We need the pinion that pushes into a car engine's ring gear and cranks it.

The ring gear has stub teeth of module 2.25, 20 degrees, and is cut for nine teeth, 26 mm across the tips; its own tips pass 9.5 mm from the pinion's axis. The pinion slides on a steel shaft with a hexagon 12.2 mm across flats, corners rounded to 0.5 mm.

Take the washer behind the pinion as datum, at rest. The ring's near face is 16.5 mm ahead of it. The pinion must stay 2.5 mm clear of the ring at rest. The shaft then throws it 12 mm forward, and at least 6 mm of full tooth must mesh. Teeth will often meet end to end, with a spring of 33 to 64 N behind the pinion.

The pinion drives clockwise, seen from its front. Torque is 28 N m at stall and 90 N m in a kickback. Expect clutch dust and no regular grease. 200,000 a year.

The pinion may be 14 mm long at most, and I make it 13.5. Thrown, it overlaps the ring by 9 mm, and 7.25 mm of that is full tooth behind the chamfers.

Teeth that strike end to end need a hard skin on a tough core, so the steel is 16MnCr5, carburised 0.4 mm deep. Pressed powder would be too brittle for the kickback. Metal injection moulding forms teeth, chamfers and hexagon together, and asks only 0.25 degrees of draft on the teeth.

The root circle is 18 mm, which clears the ring's tips by 0.5 mm, with 0.7 mm fillets at the tooth roots. The bore is 12.35 mm across flats, 0.15 mm loose, so it slides. It is turned so that its corners lie under teeth, where the metal is thickest.

On the front, the tips are chamfered 1.5 mm, and each idle flank has a slanting chamfer that lets the tooth slip past the ring's.

The model, in FreeCAD:

```python
"""Pinion."""

import FreeCAD as App
import Part
from FreeCAD import Vector
from math import acos, atan2, copysign, cos, degrees, dist, pi, radians, sin, sqrt, tan


def polar(r, angle, about=(0, 0)):
    return about[0] + r * cos(radians(angle)), about[1] + r * sin(radians(angle))


def direction(a, b):
    return degrees(atan2(b[1] - a[1], b[0] - a[0]))


PINION = (9, 2.25, 0.6)
PINION_OD = 26
PINION_ROOT = 18
ROOT_FILLET = 0.7
TIP_CHAMFER, FLANK_CHAMFER, CHAMFER_RUN = 1.5, 1.8, ((15, 0.4), (10.3, 2.4))  # the run lies along the first tooth's idle flank
BACKLASH = 0.1
HEXAGON, HEXAGON_PLAY, HEXAGON_TURN = (12.2, 14, 0.5), 0.15, 10  # the shaft's hexagon: across flats, diameter of its round blank (not used here), radius of the corners, which all lie under teeth
PINION_W = 13.5
AXIS = (0, 0)
DRAFT = 0.25


def crossing(a, r, b, s, near):
    """The point near which the circles of radius r about a and s about b cross."""
    d = dist(a, b)
    turn = degrees(acos((d * d + r * r - s * s) / (2 * d * r)))
    return min((polar(r, direction(a, b) + side * turn, a) for side in (-1, 1)), key=lambda p: dist(p, near))


def arc_edge(a, b, r):
    """The arc of radius r from a to b, bulging to the right, or to the left if r is negative."""
    sagitta = abs(r) - sqrt(r * r - dist(a, b) ** 2 / 4)
    chord_middle = ((a[0] + b[0]) / 2, (a[1] + b[1]) / 2)
    middle = polar(copysign(sagitta, r), direction(a, b) - 90, chord_middle)
    return Part.Arc(Vector(*a), Vector(*middle), Vector(*b)).toShape()


def gear(size, tip, root, inset=0):
    """The outline of involute teeth, the first on +x, moved inwards by inset; each flank is drawn as two arcs."""
    teeth, module, shift = size
    pitch, pressure = teeth * module / 2, radians(20)
    base = pitch * cos(pressure)
    at_pitch = (module * (pi / 2 + 2 * shift * tan(pressure)) - BACKLASH) / (2 * pitch) + tan(pressure) - pressure

    def half(r):
        a = acos(min(1, base / r))
        return degrees(at_pitch - tan(a) + a)

    radii = [root + (tip - root) * k / 4 for k in range(5)]
    flank = [polar(r, half(r)) for r in radii]
    circles = [Part.Circle(*(Vector(*p) for p in flank[k:k + 3])) for k in (0, 2)]
    (low, low_r), (high, high_r) = [((c.Center.x, c.Center.y), c.Radius - inset) for c in circles]
    tip, root = tip - inset, root - inset

    # the root fillet touches the root circle and the lower arc of the flank
    fillet = ROOT_FILLET + inset
    centre = crossing(AXIS, root + fillet, low, low_r + fillet, flank[0])

    upper = [
        crossing(AXIS, tip, high, high_r, flank[4]),
        crossing(low, low_r, high, high_r, flank[2]),
        polar(low_r, direction(low, centre), low),
        polar(root, direction(AXIS, centre)),
    ]
    corners = [(x, -y) for x, y in reversed(upper)] + upper
    # each corner with the radius of the arc that leads to it
    path = [
        (polar(dist(AXIS, p), direction(AXIS, p) + 360 * k / teeth), r)
        for k in range(teeth)
        for p, r in zip(corners, (root, -fillet, low_r, high_r, tip, high_r, low_r, -fillet))
    ]
    return Part.Wire([arc_edge(a, b, r) for (a, _), (b, r) in zip(path, path[1:] + path[:1])])


r = PINION_OD / 2

# the teeth narrow towards the top
bottom = gear(PINION, r, PINION_ROOT / 2)
top = gear(PINION, r, PINION_ROOT / 2, PINION_W * tan(radians(DRAFT)))
pinion = Part.makeLoft([bottom, top.translated(Vector(0, 0, PINION_W))], True, True)

# drawn on -x, where the seam falls between two teeth
tip_profile = Part.makePolygon([
    Vector(-(r - TIP_CHAMFER), 0, PINION_W),
    Vector(-(r + 1), 0, PINION_W),
    Vector(-(r + 1), 0, PINION_W - TIP_CHAMFER - 1),
    Vector(-(r - TIP_CHAMFER), 0, PINION_W),
])
tip_chamfer = Part.Face(tip_profile).revolve(Vector(0, 0, 0), Vector(0, 0, 1), 360)
pinion = pinion.cut(tip_chamfer)


def slot(radius, z):
    """The outline at height z of a slot with its end centres on CHAMFER_RUN."""
    start, end = CHAMFER_RUN
    along = direction(start, end)
    a, b, c = [Vector(*polar(radius, along + turn, start), z) for turn in (90, 180, 270)]
    d, e, f = [Vector(*polar(radius, along + turn, end), z) for turn in (-90, 0, 90)]
    return Part.Wire([
        Part.Arc(a, b, c).toShape(),
        Part.LineSegment(c, d).toShape(),
        Part.Arc(d, e, f).toShape(),
        Part.LineSegment(f, a).toShape(),
    ])


# the chamfers let the teeth slip past those of the ring gear
groove = Part.makeLoft(
    [slot(0.05, PINION_W - FLANK_CHAMFER + 0.05), slot(FLANK_CHAMFER + 1, PINION_W + 1)], True, True
)
for k in range(PINION[0]):
    pinion = pinion.cut(groove.rotated(Vector(0, 0, 0), Vector(0, 0, 1), 360 * k / PINION[0]))

# the hole that slides on the shaft's drive profile
hexagon_r = (HEXAGON[0] + HEXAGON_PLAY) / 2 / cos(radians(30))
points = [Vector(*polar(hexagon_r, 60 * k + HEXAGON_TURN)) for k in range(6)]
hexagon = Part.Face(Part.makePolygon(points + points[:1])).extrude(Vector(0, 0, PINION_W))
upright = [e for e in hexagon.Edges if abs(e.tangentAt(e.FirstParameter).z) > 0.9]
hexagon = hexagon.makeFillet(HEXAGON[2] + HEXAGON_PLAY / 2, upright)

result = pinion.cut(hexagon)
Part.show(result)
```
